- Design a ground foot for a target track; four go into each set, 800 a year.
- Datum: ground level, and the rail's middle (y = 0).
- It holds the rail's underside 35 mm above ground. The rail has a flat flange 120 mm wide, with M6 screws at y = ±44.
- A clip for the supply cable takes an M6 screw at y = 118.
- It is fixed down with one 12 mm ground stake.
- Everything is fastened from above, as the underside can't be reached.
- A trolley carries a cable wheel that overhangs to y = 238 and passes 42 mm above ground.
- Load: a carriage of 300 N on the rail, and a 30 N side wind acting 950 mm up.
- Rain, mud and sun.

The foot has to spread the load on soft ground, resist tipping and take screws from above only.

I bend a hat section from 3 mm 5052 sheet: 35 mm high, 132 mm across its two ground flanges, with walls leaning 15°. It is laser-cut and press-braked with a 3 mm inside radius, then painted. No tool is needed beyond standard ones.

It is 540 mm long, from y = −240 to 300. The longer side runs past the overhanging cable wheel, so that weight stays over the foot. Wind tips it with 30 × 0.95 = 29 N·m, while the carriage alone resists with 300 × 0.24 = 72 N·m about the shorter end.

Three 8.7 mm holes take M6 self-clinching nuts inside the hollow, so no spanner is needed below. The 13 mm stake hole is at y = 85, outside the rail's flange. The top stays level at 35 mm and passes 7 mm under the cable wheel.

CAD program (CadQuery, mm):

```python
"""Foot."""

from math import radians, tan
import cadquery as cq

FOOT_H, FOOT_T, FOOT_L, FOOT_TOP, FOOT_W, FOOT_LEAN = 35, 3, 540, 68, 132, 15
FOOT_Y = 30
GAUGE = 44
SUPPLY_CLIP_Y = 118
CLINCH = {6: (8.7, 11, 4), 8: (10.5, 12.7, 5.5)}
STAKE_HOLE = 13
STAKE_Y = 85

top, low, high = FOOT_TOP / 2, FOOT_T / 2, FOOT_H - FOOT_T / 2
bottom = top + (high - low) * tan(radians(FOOT_LEAN))
mitre = FOOT_T / 2 * tan(radians(90 - FOOT_LEAN) / 2)

# The two sides of the sheet, from the edge of the flange to the top
upper = [(FOOT_W / 2, FOOT_T), (bottom + mitre, FOOT_T), (top + mitre, FOOT_H)]
lower = [(FOOT_W / 2, 0), (bottom - mitre, 0), (top - mitre, FOOT_H - FOOT_T)]
section = (
    upper
    + [(-x, z) for x, z in reversed(upper)]
    + [(-x, z) for x, z in lower]
    + lower[::-1]
)


def bends(*heights):
    """Picks the bend edges at these heights, without the edges of the flanges."""
    return lambda e: (
        abs(e.Center().x) < FOOT_W / 2 - 1
        and any(abs(e.Center().z - z) < 0.001 for z in heights)
    )


part = (
    cq.Workplane("XZ", origin=(0, FOOT_Y, 0))
    .polyline(section)
    .close()
    .extrude(FOOT_L / 2, both=True)
)
# Inside and outside of the bends
part = part.edges("|Y").filter(bends(FOOT_T, FOOT_H - FOOT_T)).fillet(FOOT_T)
part = part.edges("|Y").filter(bends(0, FOOT_H)).fillet(2 * FOOT_T)

result = (
    part.copyWorkplane(cq.Workplane("XY", origin=(0, 0, FOOT_H)))
    .pushPoints([(0, GAUGE), (0, -GAUGE), (0, SUPPLY_CLIP_Y)])
    .hole(CLINCH[6][0], FOOT_T)
    .copyWorkplane(cq.Workplane("XY", origin=(0, 0, FOOT_H)))
    .pushPoints([(0, STAKE_Y)])
    .hole(STAKE_HOLE, FOOT_T)
)
```
